The frame of a 370 W fan-cooled motor holds the stator, carries its heat to the air and supports a terminal box, sealed against dust and splashes; 10,000 a year. In mm from its front face and axis, end shields enter with 110 spigots, 6 long, at 0 and 120, each with a 1.5 O-ring; the steel stator core, 110.1 across, lies from 32 to 88 and must stay put when warm; four M5 tie screws pass outside at radius 64, at 45 degrees to the box, and four M8 x 22 hexagon screws go in from behind at the front face, at radius 71, in line with the box and square to it. The box seats 74 from the axis with four M5 screws on 62 x 41, centred 74 back, and takes the winding's leads at 97 and a 4.2 cable from the rear, where a cowl of 140 bore blows air forward.

Heat has to pass from the core to moving air, so I die-cast a finned aluminium tube and machine its bore to 110 mm. The core is then 0.1 mm tight. Aluminium grows more than steel when warm, so a 4 mm hole takes a pin that still holds the core. The hole opens inside the sealed neck.

The fins are 8.5 mm high, every 10 degrees, and lie along both the air and the die's pull. The tie screws run in the channels between them.

The parting is 36 mm behind the front face. The neck and 15 of the 29 fins stop there, because an M8 screw with its head needs 22 + 5.3 = 27.3 mm to go in. The wall is 5 mm at the parting, and 0.6 degrees of draft thins it to 4.1 mm at the rear.

The neck's pocket leaves 4 mm of the tube's wall, with a window through it for the leads. Chamfers of 2.1 mm at both ends of the bore house the O-rings.

CAD program (CadQuery, mm):

```python
"""Motor frame."""

import math

import cadquery as cq

PITCH = {4: 0.7, 5: 0.8, 6: 1, 8: 1.25, 12: 1.75}
TAP_DEPTH = {4: 9.5, 5: 11.5, 6: 11, 8: 15, 12: 28}
RING_CHAMFER = 2.1
SPIGOT_D = 110
FRAME_Y = 220
FRAME_L = 120
FRAME_R = 60
FIN_R = 68.5
CORE_Y = 252
STATOR_PIN, STATOR_PIN_D = cq.Location((-51.5, 0, 42), (0, -90, 0)), 4  # holds the core when the warm frame lets go
REAR_Y = FRAME_Y + FRAME_L
NECK_X, NECK_Y, NECK_L, NECK_W = 74, 256, 76, 56
GROMMET = (-66, 8)
GROMMET_D = 7
BRIDGE = (23, 3.5)
BRIDGE_X = FIN_R + 0.2
NECK_SCREWS = [(a, b) for a in (-31, 31) for b in (-20.5, 20.5)]
LEADS_Y, LEADS = 317, (16, 24)  # the window's edges stay clear of the sleeved leads
FRAME_EARTH = cq.Location((-67, 15, 66), (0, -90, 0))  # a post in the neck, bonded to the terminal box


def turned(profile):
    """A body of revolution about z from corners (r, z)."""
    return cq.Workplane("XZ").polyline(profile).close().revolve(360, (0, 0, 0), (0, 1, 0)).val()


def tube(inner, outer, length, z=0):
    return turned([(inner / 2, z), (outer / 2, z), (outer / 2, z + length), (inner / 2, z + length)])


def tapped(d):
    """A blind tapped hole down from z = 0, drilled two pitches deeper than its thread."""
    core, depth, end = round(d - PITCH[d] + 0.01, 1) / 2, TAP_DEPTH[d], TAP_DEPTH[d] + 2 * PITCH[d]
    return turned([(0, 0), (d / 2, 0), (d / 2, -depth), (core, -depth), (core, -end), (0, -end - 0.6 * core)])


def cored(depth):
    """The cored lead of an M5 hole in a die casting, down from z = 0."""
    return turned([(0, 0), (1.95, 0), (1.4, -depth), (0, -depth)])


def drafted(section, depth, taper):
    """A sketch drawn down from z = 0, narrowing with sharp corners."""
    outline = list(section)[0].outerWire()
    end = outline.offset2D(-depth * math.tan(math.radians(taper)), "intersection")[0]
    return cq.Solid.makeLoft([outline, end.moved(cq.Location((0, 0, -depth)))])


def room(length, width, screws, reach):
    """The inside of a box whose corners are filled for screws."""
    x, y = length / 2 - 1, width / 2 - 1
    return (
        cq.Sketch()
        .rect(length, 2 * (abs(screws[0][1]) - reach))
        .rect(2 * (abs(screws[0][0]) - reach), width)
        .clean()
        .vertices(cq.selectors.BoxSelector((-x, -y, -1), (x, y, 1)))
        .fillet(reach)
        .reset()
        .vertices("<X or >X or <Y or >Y")
        .fillet(2)
        .reset()
    )


def neck_pocket():
    """The hollow of the frame's neck and the opening for the leads."""
    top = cq.Location((-NECK_X - 1, 0, NECK_Y + NECK_L / 2 - FRAME_Y), (0, -90, 0))
    window = cq.Sketch().rect(*LEADS).vertices().fillet(4).reset()
    pocket = (
        cq.Workplane(obj=drafted(room(NECK_L - 8, NECK_W - 9, NECK_SCREWS, 5), 24, 2).moved(top))
        .cut(tube(0, 2 * FRAME_R - 2, FRAME_L))
        .cut(turned([(0, 0), (4.3, 0), (5.1, -15), (0, -15)]).moved(FRAME_EARTH))
        .union(drafted(window, 24, 2).moved(top * cq.Location((LEADS_Y - NECK_Y - NECK_L / 2, 0, 0))))
    )
    for a, b in NECK_SCREWS:
        pocket = pocket.union(cored(20).moved(top * cq.Location((a, b, 0))))
    return pocket


def finned(angles):
    """The section of the tube with fins at the given angles."""
    fin = [(FRAME_R - 1, -2.1), (FIN_R, -1.6), (FIN_R, 1.6), (FRAME_R - 1, 2.1), (FRAME_R - 1, -2.1)]
    return (
        cq.Sketch()
        .circle(FRAME_R)
        .push([cq.Location((0, 0, 0), (0, 0, 1), a) for a in angles])
        .polygon(fin)
        .reset()
        .clean()
    )


def frame_outside():
    """Tube, fins and neck; the fins stop short of the flange screws."""
    parting = NECK_Y - FRAME_Y
    fins = [a for a in range(-140, 141, 10)]
    rear = cq.Workplane("XY", origin=(0, 0, parting)).placeSketch(finned(fins)).extrude(REAR_Y - NECK_Y, taper=0.6)
    front = drafted(finned([a for a in fins if 30 <= a % 90 <= 60]), parting, 0.6).moved(cq.Location((0, 0, parting)))

    low, high = NECK_W / 2, NECK_W / 2 - NECK_L / math.tan(math.radians(89.3))
    neck = (
        cq.Workplane("YZ", origin=(-FRAME_R + 12, 0, parting))
        .polyline([(-low, 0), (low, 0), (high, NECK_L), (-high, NECK_L)])
        .close()
        .extrude(FRAME_R - 12 - NECK_X)
    )
    # a bridge over three fins takes the gate
    bridge = cq.Workplane("XY", origin=(0, 0, parting)).box(BRIDGE_X, *BRIDGE, centered=(False, True, False))
    return rear.union(front).union(neck).union(bridge)


r, edge = SPIGOT_D / 2, RING_CHAMFER
frame = (
    frame_outside()
    .cut(turned([(0, 0), (r + edge, 0), (r, edge), (r, FRAME_L - edge), (r + edge, FRAME_L), (0, FRAME_L)]))  # stator seat, and room for the O-rings
    .cut(neck_pocket())
    .cut(tapped(4).moved(FRAME_EARTH))
    .cut(tube(0, STATOR_PIN_D, 10).moved(cq.Location((0, 0, CORE_Y - FRAME_Y)) * STATOR_PIN))
)
for a, b in NECK_SCREWS:
    frame = frame.cut(tapped(5).moved(cq.Location((-NECK_X, b, NECK_Y + NECK_L / 2 - FRAME_Y + a), (0, -90, 0))))
frame = frame.cut(tube(0, GROMMET_D, 6, -6).moved(cq.Location((*GROMMET, NECK_Y + NECK_L - FRAME_Y))))

result = frame
```
